In a small robot joint, a tube lines the cable passage and carries the output's angle to a sensor at the rear. It turns at 59 rpm inside a motor shaft that turns the other way at 5,900. Measured from the tube's rear end:

- 0 to 3: ball bearing 7×11×3, a sliding fit.
- 5.3 to 9.5: code ring, threaded M7.5×0.35 up to 8.5 and plain 7.5 from there, where the tube's thread runs out. Its bore then flares to 7.92 at 10.3, and must seat there.
- 40.7 to 42.7: lip seal for an 8 mm shaft, carried in the motor shaft, whose bore is 8.8 behind it.
- 52.6 to 55.8: socket in the output flange, 7.86 bore, bonded; the tube ends at its floor.

The tube is pushed in from the front, rear end first, through the seal. Cables of 5 mm must pass. Each year takes 2,000.

The seal rubs at about 5,960 / 60 × π × 0.0079 = 2.5 m/s, so the surface must be hard and smooth. I take stainless 420, turn it from drawn tube, cut the thread, then harden and grind it.

Since it goes in rear end first, the working diameters grow from the rear: 6.98 at the bearing, 7.5 at the thread, 7.92 on the body. Between the last two a cone, 0.8 long at about 15°, does two jobs: it opens the seal's lip without cutting it, and it seats the code ring.

The 7.92 body leaves 0.44 to the motor shaft all round. The front end drops to 7.8, which gives 0.06 for the bond in its socket.

The bore is 6, so a 5 mm cable passes freely. The thinnest wall is at the rear bearing, (6.98 − 6) / 2 = 0.49, where the tube carries little more than its own weight.

CAD program (build123d, mm):

```python
"""Mini tube. Its rear end, from which the brief measures, is at z = 0.7; +z points to the output."""

import math
from collections import namedtuple
from functools import cache
from types import SimpleNamespace
from build123d import *

EDGE = 0.2  # break on every turned edge
PILOT_PLAY = 0.02  # H7/g6 pilots
SPIGOT = 1.5  # length of the flexspline's and the end plate's pilots
PILOT_DEPTH = 2  # of the output flange's seat
WALL = 0.8  # shoulders behind bearings and seals
RACE_GAP = 0.6  # on diameter, each side of the roller circle
SPRING_ROOM = 0.7  # fitted height of the wave spring
TURN_ROOM = 1  # air round the stator's end turns
FLOOR = 1.4  # of the rear covers under their screws
TUBE_Z = 0.7
TUBE_UNDER = 0.08  # the tube's ground body under its seal's size, within h11
LIP_CONE = 0.8  # length of the 15 degree cone that leads the tube into its seal
SHORT_POST = 4  # spacers between board and cover
CHIP_H = 1.0  # height of sensors and power chips
CODE_GAP = 0.4  # between sensor and code ring
CODE_HUB, CODE_TOP = 6, 11  # where the output code ring begins and ends on the tube
PITCH = {1.6: 0.35, 2: 0.4, 2.5: 0.45, 3: 0.5, 4: 0.7}  # ISO 261 coarse
Screw = namedtuple("Screw", "standard d length")
Bearing = namedtuple("Bearing", "number bore od width")


def spaced(count, first=0):
    return [first + k * 360 / count for k in range(count)]


PLAIN = dict(collar_h=0, seal_w=0, root_w=0.8, spring_t=0.15, under_board=SHORT_POST)


def module(*tables, **sizes):
    """One type's sizes, and the heights that follow from them."""
    m = SimpleNamespace(**{key: value for table in (PLAIN, *tables, sizes) for key, value in table.items()})
    m.rim_top = m.face + m.rim_t
    m.ring_z = m.rim_top + m.spacer_t
    m.boss_top = m.face + m.boss_h
    m.gear_z = m.boss_top + 0.6
    m.gear_top = m.gear_z + m.gear_w
    m.ring_bore, m.inner_d = m.race_d + RACE_GAP, m.race_d - RACE_GAP
    m.lip_top = m.ring_top + m.collar_h
    m.seal_z = m.boss_top - m.seal_w
    m.front_z = m.seal_z - WALL - m.front.width
    m.stack_top = m.front_z - TURN_ROOM - m.end_turn
    m.stack_z = m.stack_top - m.stack
    m.plate_in = m.housing_z - m.dish
    m.rear_z = m.plate_in - 0.2 - m.rear.width
    m.spring_z = m.rear_z - SPRING_ROOM
    m.cup_seat = m.web_z + SPIGOT
    m.clamp_z = m.cup_seat - m.cup_boss_t - m.clamp_t
    m.board_top = m.board_z + m.board_t
    m.code_z = m.board_top + CHIP_H + CODE_GAP
    m.plate_back = m.board_top + m.post_h
    m.floor_top = m.board_z - m.under_board
    m.foot = m.board_z - SHORT_POST - FLOOR
    return m


MINI = module(
    name="Mini", shared={},
    # outside
    body_d=40, housing_z=18, face=37.3, rim_t=1.4, spacer_t=0, ring_d=40, ring_top=50.2, inner_top_d=30.6, inner_top=54.7,
    out_d=31, out_z=54.7, top=57.5, bore=6, bore_edge=0.5, recess_d=20, recess=0.3,
    side_thread=2, side_angles=spaced(8, 22.5), side_z=32.4, side_depth=3.5,
    ring_pcd=35.5, ring_angles=spaced(8, 22.5), ring_screw=Screw("ISO7045", 1.6, 14), ring_sink=1.3, ring_pocket=3.4,
    out_pcd=27, out_angles=[a for a in spaced(12) if a % 90], out_thread=2, out_screw=Screw("ISO7045", 1.6, 3), out_sink=1.6, out_pocket=4.2,
    # output bearing
    race_d=28, race_z=46.2, roller=2.5, rollers=28, root_w=0.5, inner_z=43.8, lip_od=30.8, lip_w=1.6, plug_at=56.25, plug_d=3.5, plug_length=5.4, pin_d=1.5, pin_length=10, pin_out=3.5,
    # size 8 gear
    gear_size=8, cup_id=20, cup_wall=0.15, band_d=20.9, gear_w=3.5, cam=(14.8, 14.4), balls=17, boss_d=24, boss_h=2, cord=0.6,
    web_z=49.2, cup_boss_d=14.6, cup_boss_t=2, clamp_t=1, cup_pcd=11.4, cup_count=8, cup_screw=Screw("ISO4762", 1.6, 5), pilot_d=20,
    # motor; its sealed front bearing keeps the gear's grease out
    stator_d=30, stator_bore=18, stack=10.5, end_turn=1.8, rotor_bore=14, key_at=75, front=Bearing("6702", 15, 21, 4), rear=Bearing("6701", 12, 18, 4),
    tube_d=8, tube_seal=(11, 2), tube_bearing=Bearing("MR117", 7, 11, 3), dish=0, plate_rim=0,
    # rear end
    cover_wall=1, post_pcd=33.4, post_angles=spaced(3, 15), post_af=3, post_h=8, post_thread=5, cover_screw=Screw("ISO4762", 1.6, 4),
    board_d=37.4, board_z=7, board_t=1, board_bore=9.2, code_d=(15, 17.4, 23.4), code_thread=11, pole_pairs=25,
    motor_pin_pcd=26, phase_angles=(160, 172, 184), sensor_angles=(282, 292), motor_pin=0.8,
    pad_at=225, pad_pcd=23, pad=(7.5, 11.5), sockets=[("socket", 75)],
    rated=1.65, peak=3.3, rpm=59, payload=1.5)
SIZE_17 = dict(
    shared=dict.fromkeys(["end plate", "rear bearing inner", "rear bearing outer", "front bearing inner", "front bearing outer", "wave spring", "shaft seal",
                          "flexible bearing", "clamp ring", "rollers", "lip seal", "lower O-ring", "upper O-ring", "motor code ring", "driver board",
                          "power socket", "bus socket", "brake socket", "pin socket", "short spacer", "thermal pad", "cover screw", "loading plug", "lead sleeve", "flexspline screw"], "Size 17"),
    body_d=70, rim_t=2.5, race_d=54, roller=3, rollers=44, lip_od=57, lip_w=1.9, plug_d=4.5, plug_length=7.4, pin_d=2, pin_out=5,
    gear_size=17, cup_id=42, cup_wall=0.3, band_d=43.6, gear_w=6.2, cam=(29.8, 28.9), balls=23, boss_d=46, boss_h=2, cord=1,
    cup_boss_d=30, cup_boss_t=2.5, clamp_t=1.5, cup_pcd=24, cup_count=12, cup_screw=Screw("ISO4762", 3, 8),
    stator_d=54, stator_bore=33, end_turn=2.1, rotor_bore=27, key_at=45, front=Bearing("6706", 30, 37, 4), rear=Bearing("6705", 25, 32, 4), spring_t=0.25, dish=1.5, plate_rim=2.5,
    cover_wall=1.5, post_pcd=59.5, post_angles=spaced(4), post_af=4.5, post_thread=9, cover_screw=Screw("ISO7380", 2.5, 4),
    board_d=66, board_z=6.9, board_t=1.6, board_bore=19.2, under_board=3, code_d=(26.4, 28, 34), code_thread=23, pole_pairs=38,
    motor_pin_pcd=48.4, phase_angles=(203, 225, 247), sensor_angles=(300, 308), motor_pin=1.5,
    inner_socket=("brake socket", 335, 28.5), brake_pcd=41.5, brake_screws=spaced(3, 90), brake_screw=Screw("ISO4762", 2, 16),
    pad_at=225, pad_pcd=37, pad=(6, 28), sockets=[("power socket", 45), ("bus socket", 117), ("bus socket", 149)], rpm=25)
FLANGED = module(
    SIZE_17, name="Flanged",
    # outside
    face=60, spacer_t=5, ring_d=71, ring_top=84.5, inner_top_d=53.4, inner_top=91.5, out_d=54, out_z=91.5, top=98.5, bore=9, bore_edge=0.3,
    flange_d=96, flange_pcd=87, flange_hole=3.4, dowel_d=4, dowel_angles=spaced(2, 112.5),
    ring_pcd=65, ring_angles=spaced(8), ring_screw=Screw("ISO4762", 2.5, 30), ring_sink=3.5, ring_pocket=5,
    out_pcd=44, out_angles=[a + side for a in spaced(4) for side in (-15, 15)], out_thread=3, out_screw=Screw("ISO4762", 3, 8), out_sink=3.3, out_pocket=6.2,
    pilot_d=31.5, pilot_h=3, disc_d=22.5, disc_top=98, disc_pcd=17, disc_angles=spaced(6, 15), disc_screw=Screw("ISO4762", 2, 8), disc_pocket=4.1,
    # inside and behind the flange
    housing_z=32.5, race_z=78, inner_z=74, plug_at=247.5, pin_length=12, web_z=84, boss_h=3, seal_w=4, stack=17, disc_z=92, spline_pin=(3, 6), spline_pin_angles=spaced(2, 22.5),
    tube_d=12, tube_seal=(18, 3), tube_bearing=Bearing("6700", 10, 15, 4), post_h=19,
    brake_d=46, brake_coil=9, brake_leaf=1.5, brake_flats=23.5,
    rated=31, peak=66, payload=30)
UP = (Align.CENTER, Align.CENTER, Align.MIN)


def polar(d, angle, z=0):
    return Vector(d / 2 * math.cos(math.radians(angle)), d / 2 * math.sin(math.radians(angle)), z)


def broken(section):
    """The section with a chamfer on each square outside corner."""
    section = [p for p, q in zip(section, section[1:] + section[:1]) if math.dist(p[:2], q[:2]) > 1e-6]
    points = [Vector(p[0] / 2, p[1]) for p in section]
    sense = sum(a.cross(b).Z for a, b in zip(points, points[1:] + points[:1]))
    out = []
    for k, p in enumerate(points):
        back, on = points[k - 1] - p, points[(k + 1) % len(points)] - p
        size = section[k][2] if len(section[k]) > 2 else min(EDGE, back.length / 2.5, on.length / 2.5)
        if size and p.X and abs(back.dot(on)) < 1e-6 and on.cross(back).Z * sense > 0:
            out += [p + back.normalized() * size, p + on.normalized() * size]
        elif abs(on.cross(back).Z) > 1e-9:
            out.append(p)
    return [(round(2 * p.X, 4), round(p.Y, 4)) for p in out]


def half_section(section):
    with BuildSketch(Plane.XZ) as sketch:
        Polygon(*[(d / 2, z) for d, z in section], align=None)
    return sketch.sketch


def drilled_depth(holes):
    return holes.depth + (1.6 * PITCH[holes.d] if holes.tapped and not holes.through else 0)


def drill(patterns):
    """Cuts hole patterns into the part that is being built."""
    for h in patterns:
        with Locations(*[Location(Plane(at, z_dir=way)) for at, way in h.mouths]):
            Cylinder(h.d / 2, h.depth, align=UP, mode=Mode.SUBTRACT)
            if h.tapped and not h.through:
                Cylinder((h.d - PITCH[h.d]) / 2, drilled_depth(h), align=UP, mode=Mode.SUBTRACT)
            if h.sink:
                Cone(h.sink / 2, h.d / 2 - 0.1, (h.sink - h.d) / 2 + 0.1, align=UP, mode=Mode.SUBTRACT)


def slot(patterns):
    """Cuts screw head pockets that are open to the rim."""
    for s in patterns:
        with BuildSketch(Plane.XY.offset(s.z)) as sketch:
            with Locations(*[Location(polar(s.pcd + 2 * s.width, a), a) for a in s.angles]):
                SlotCenterToCenter(2 * s.width, s.width)
        extrude(sketch.sketch, -s.depth, mode=Mode.SUBTRACT)


def turned(section, holes=(), slots=()):
    with BuildPart() as part:
        revolve(half_section(section), Axis.Z)
        slot(slots)
        drill(holes)
    return part.part


def pilot_floor(m):
    return m.out_z - PILOT_DEPTH


def tube_nose(m):
    return m.tube_d - 0.2


def tube_gland(m):
    """Diameter and depth of the O-ring rebate round the flanged module's tube: 25% squeeze"""
    return tube_nose(m) + 1.5 * m.cord, 1.4 * m.cord


def tube_top(m):
    return m.top - (2 if m is FLANGED else m.recess + m.bore_edge + 0.2)


def tube_thread(m):
    """Diameter, start and end of the thread for the output code ring."""
    return m.tube_d - 0.5, CODE_HUB - 0.5, CODE_TOP - LIP_CONE


def tube_section(m, stock=0):
    """From the rear: journal, thread, the cone that seats the code ring and opens the seal's lip, ground body, bonded nose"""
    (thread, start, end), journal, body, nose, top = tube_thread(m), m.tube_bearing.bore - PILOT_PLAY + stock, m.tube_d - TUBE_UNDER + stock, tube_nose(m), tube_top(m)
    socket, cone_top = m.disc_z - tube_gland(m)[1] if m is FLANGED else pilot_floor(m), end + LIP_CONE * (body - thread) / (body - stock - thread)
    return broken([(m.bore, TUBE_Z, 0.1), (journal, TUBE_Z, EDGE + stock / 2), (journal, start - 0.6), (thread, start), (thread, end), (body, cone_top),
                   (body, socket - 1), (nose, socket - 0.6), (nose, top), (m.bore, top)])


@cache
def make_mini_tube():
    return turned(tube_section(MINI))


result = make_mini_tube()
```
